Please design the piece that passes spring load from two socket screws into one end of a cooler's base. Two per cooler make 100,000 a year.

Take the socket's centre as datum, x across and y outward. The base has an ear 48 mm wide, its back running from y = 35, where the block rises, to y = 47; radii of 0.5 mm at both leave it flat from y = 35.5 to 46.5. Two M3 screws come up through the ear at x = ±16, y = 41.

The socket screws stand at x = ±32, y = 51. Their 6 mm barrels must slide freely and float about half a millimetre sideways. A spring round each presses toward the ear's side with 197 N. Under each spring lies a seat 13.6 mm square, with a tab that hooks over this part's end 6.8 mm outboard of the screw's axis. Two carrier latches need slots of 10 x 3.2 mm at x = ±12, y = 52.5.

The springs push the bracket onto the ear, so the M3 screws only resist its tipping: 394 x 4.5 / 5.5 / 2 = about 160 N each.

The load sits 8 mm outside the ear's side. An arm 13.6 mm wide in 3.04 mm plate has a section modulus of 20.9 mm³, which gives 197 x 8 / 20.9 = 75 MPa. S355 carries that easily, and the plate is thick enough to tap M3 directly, so no nuts are needed.

A flat T-like outline suits stamping. Stud holes and latch slots are punched in one stroke to stay in line; the screw holes are drilled and tapped, and the part is nickel plated. The 7.2 mm holes give the barrels 0.6 mm all round. The inner edge starts at y = 35.6, clear of the block, and the arms end at x = ±38.8, where the seats' tabs hook over.

The model, in OpenSCAD:

```openscad
// Bracket.

$fn = 96;

BASE_W = 48;
FACE_L = 70;
EAR_SCREW_X = 16;
EAR_SCREW_Z = 41;
EAR_THREAD = 3;
STUD_X = 32;  // the socket's four M4 studs
STUD_Z = 51;
LATCH_X = 12;  // slots for the carrier's four latches
LATCH_Z = 52.5;
LATCH_SLOT = [10, 3.2];
BRACKET_T = 3.04;
BRACKET_EYE = 6.8;
BRACKET_IN = FACE_L / 2 + 0.6;
BARREL_HOLE = 7.2;
EAR_SCREWS = [for (sx = [-1, 1]) [sx * EAR_SCREW_X, EAR_SCREW_Z]];
STUDS = [for (sx = [-1, 1]) [sx * STUD_X, STUD_Z]];

function unit(v) = v / norm(v);
function xy(c) = [c[0], c[1]];

// Arc of radius r in the square corner p, between its neighbours.
function corner_arc(before, p, after, r) =
    let (a = unit(before - p), b = unit(after - p), steps = $fn / 4)
    [for (i = [0 : steps])
        let (t = 90 * i / steps)
        p + r * (a * (1 - sin(t)) + b * (1 - cos(t)))];

// An outline from square corners [x, y, radius].
module rounded(corners) {
    n = len(corners);
    polygon([
        for (i = [0 : n - 1])
            each corner_arc(
                xy(corners[(i + n - 1) % n]),
                xy(corners[i]),
                xy(corners[(i + 1) % n]),
                corners[i][2]
            )
    ]);
}

function bracket_outline() =
    let (
        x = BASE_W / 2,
        tip = STUD_X + BRACKET_EYE,
        half = [
            [x, BRACKET_IN, 2],
            [x, STUD_Z - BRACKET_EYE, 3],
            [tip, STUD_Z - BRACKET_EYE, 2],
            [tip, STUD_Z + BRACKET_EYE, 6]
        ]
    )
    concat(half, [for (i = [len(half) - 1 : -1 : 0]) [-half[i][0], half[i][1], half[i][2]]]);

// A slot along x from its size [overall length, width].
module slot(size) {
    hull()
        for (sx = [-1, 1])
            translate([sx * (size[0] - size[1]) / 2, 0])
                circle(d = size[1]);
}

module bracket() {
    linear_extrude(BRACKET_T)
        difference() {
            rounded(bracket_outline());
            for (p = EAR_SCREWS)
                translate(p) circle(d = EAR_THREAD);
            for (p = STUDS)
                translate(p) circle(d = BARREL_HOLE);
            for (sx = [-1, 1])
                translate([sx * LATCH_X, LATCH_Z]) slot(LATCH_SLOT);
        }
}

bracket();
```
